A hydraulic pump draws 126 l/min from a welded steel oil tank, and this connector joins the tank to a shut-off valve. The tank's wall is 3 mm thick with a 58.4 mm hole; the valve has a 50 mm bore and a female G 2 thread 22 mm deep. Oil speed must stay under 1.3 m/s so that the pump doesn't starve. Valve and hose end, about 2.6 kg, hang on the connector and shake with the engine. The joint to the tank has to stay oil-tight for the machine's life. Yearly need: 25.

The bore follows the valve's 50 mm, so the oil meets no step. At 126 l/min through 1,963 mm² it flows at 1.1 m/s.

Everything is round about one axis, so the part is turned from hollow bar, which saves boring out a solid. S235 welds to the steel tank without special care.

- **Tank end:** a 58 mm spigot, 6 mm long, centres the part in the hole and passes through the wall. A flange of 70 × 8 mm covers the hole's edge by nearly 6 mm all round and gives the weld a solid rim.
- **Valve end:** a 28 mm nose carries 24 mm of G 2 thread. With 20 mm screwed in, 8 mm stay free between valve and flange. The wall under the thread is 3.3 mm.

Chamfers at both ends help the valve start and ease the oil's way in.

The model, in build123d:

```python
"""Suction socket."""

import math
from build123d import *

G2 = (59.614, 2.309)
SUCTION_BORE = 50
SOCKET_SPIGOT = 58
SOCKET_FLANGE = (70, 8)
SOCKET_NOSE = 28


def closed(arcs, mode):
    """Adds to the open sketch the face inside a run of (start, middle, end) arcs and the lines between them."""
    edges = []
    for (a, middle, b), after in zip(arcs, arcs[1:] + arcs[:1]):
        if (a - b).length > 1e-6:
            edges.append(Edge.make_three_point_arc(a, middle, b))
        if (b - after[0]).length > 1e-6:
            edges.append(Edge.make_line(b, after[0]))
    face = Face(Wire(edges))
    add(face if face.normal_at().Z > 0 else -face, mode=mode)


def outline(*corners, mode=Mode.ADD):
    """A polygon in the open sketch; a third number rounds that corner."""
    points, arcs = [Vector(c[0], c[1]) for c in corners], []
    for k, (corner, p) in enumerate(zip(corners, points)):
        back, on = (points[k - 1] - p).normalized(), (points[(k + 1) % len(points)] - p).normalized()
        r, half = corner[2] if len(corner) > 2 else 0, math.acos(max(-1, back.dot(on))) / 2
        inward = (back + on).normalized() * (r / math.sin(half) - r) if r else Vector()
        arcs.append((p + back * (r / math.tan(half)), p + inward, p + on * (r / math.tan(half))))
    closed(arcs, mode)


def lathe(*corners):
    """A half section (radius, height); a third number chamfers that corner."""
    points, out = [Vector(c[0], c[1]) for c in corners], []
    for k, (corner, p) in enumerate(zip(corners, points)):
        cuts = [p + (points[j % len(points)] - p).normalized() * corner[2] for j in (k - 1, k + 1)] if len(corner) > 2 else [p]
        out += [(round(q.X, 4), round(q.Y, 4)) for q in cuts]
    return out


SOCKET_END = SOCKET_FLANGE[1] + SOCKET_NOSE
SOCKET_PROFILE = lathe((SUCTION_BORE / 2, -6, 1), (SOCKET_SPIGOT / 2, -6, 1), (SOCKET_SPIGOT / 2, 0), (SOCKET_FLANGE[0] / 2, 0), (SOCKET_FLANGE[0] / 2, SOCKET_FLANGE[1], 1), (G2[0] / 2, SOCKET_FLANGE[1]),
                       (G2[0] / 2, SOCKET_END, 1.5), (SUCTION_BORE / 2, SOCKET_END, 1))
profile = SOCKET_PROFILE

with BuildPart() as part:
    with BuildSketch(Plane.XZ):
        outline(*profile)
    revolve(axis=Axis.Z)

result = part.part
```
